Air enters each finger's actuator through this piece. It joins a silicone hose, 7 mm outside and 4 mm inside, to the actuator's open neck.

Datum: the middle of the hook that holds the neck, on the axis, y pointing out toward the hose. The hook fills y −4 to 4 and has a 13.5 mm bore at its faces. The neck inside it is TPU, 12.6 mm in bore with a 0.5 mm wall; it opens at y 3.7, and the folds start at y −4.3. Beyond y 4 the hook's base lies 8.3 mm below the axis.

Pressure of 140 kPa pushes the piece out of the neck with 18 N. Vacuum of 80 kPa pulls actuator and piece inward with 15 N, and the hook must take that. The rest of the air line narrows to 2.5 mm, so go no smaller. Each joint must be airtight. 100,000 a year.

Three features on one axis answer the three neighbours. A 12.7 mm stub enters the neck, 0.1 mm tight, and laps it by about 7 mm for an airtight weld that also carries the 18 N. Its wall is only 0.9 mm, so it stays close to the other sections and leaves the air room.

A flange 15.2 mm across and 1.2 mm thick stands 0.1 mm off the hook's face. Under vacuum it bears there, overlapping the bore by almost 0.9 mm, and it clears the base below.

The barb has a 5 mm shank, which stretches the hose's bore by a quarter, and a 5.8 mm ridge to hold it. The bore through it is 2.5 mm.

A hard grade of TPU is chosen because it welds to the neck, as LDPE would not, and keeps the flange and barb stiff. The nipple is injection moulded, with the mould split along the axis so that the barb's ridge releases, and a core pin for the bore.

The model, in CadQuery:

```python
"""Inlet nipple. Its stub is welded in the root of a bellows; the barb, which takes the tube, points along +y."""

import cadquery as cq

ROOT_R = 6.35
SPIGOT_END = 3.4
FLANGE_R, FLANGE_T, FLANGE_PLAY, STUB_WALL = 7.6, 1.2, 0.1, 0.9  # of the nipple
CLIP_L = 8
FLANGE_Y = CLIP_L / 2 + FLANGE_PLAY
NIPPLE_BOSS = FLANGE_Y + FLANGE_T
LEAD_IN = 0.3
BARB_L, BARB_D, BARB_RISE, BARB_CONE, BARB_LIP = 6.5, 5, 0.4, 2.5, 0.8
AIR_BORE = 2.5


def barb_profile(root, direction=1, bore=AIR_BORE):
    """(radius, y) from a barb's root to its tip."""
    r = BARB_D / 2
    steps = [(r, 0), (r, BARB_L - BARB_CONE - 0.2), (r + BARB_RISE, BARB_L - BARB_CONE), (bore / 2 + BARB_LIP, BARB_L)]
    return [(r, root + direction * y) for r, y in steps]


nipple = (
    cq.Workplane("XY")
    .polyline([
        (AIR_BORE / 2, NIPPLE_BOSS + BARB_L),
        *barb_profile(NIPPLE_BOSS)[::-1],
        (FLANGE_R, NIPPLE_BOSS - 0.15),
        (FLANGE_R, FLANGE_Y),
        (ROOT_R, FLANGE_Y),
        (ROOT_R, 2 * LEAD_IN - SPIGOT_END),
        (ROOT_R - LEAD_IN, -SPIGOT_END),
        (ROOT_R - STUB_WALL, -SPIGOT_END),
        (ROOT_R - STUB_WALL - 0.2, FLANGE_Y),
        (AIR_BORE / 2, FLANGE_Y),
    ])
    .close()
    .revolve(360, (0, 0, 0), (0, 1, 0))
)

result = nipple
```
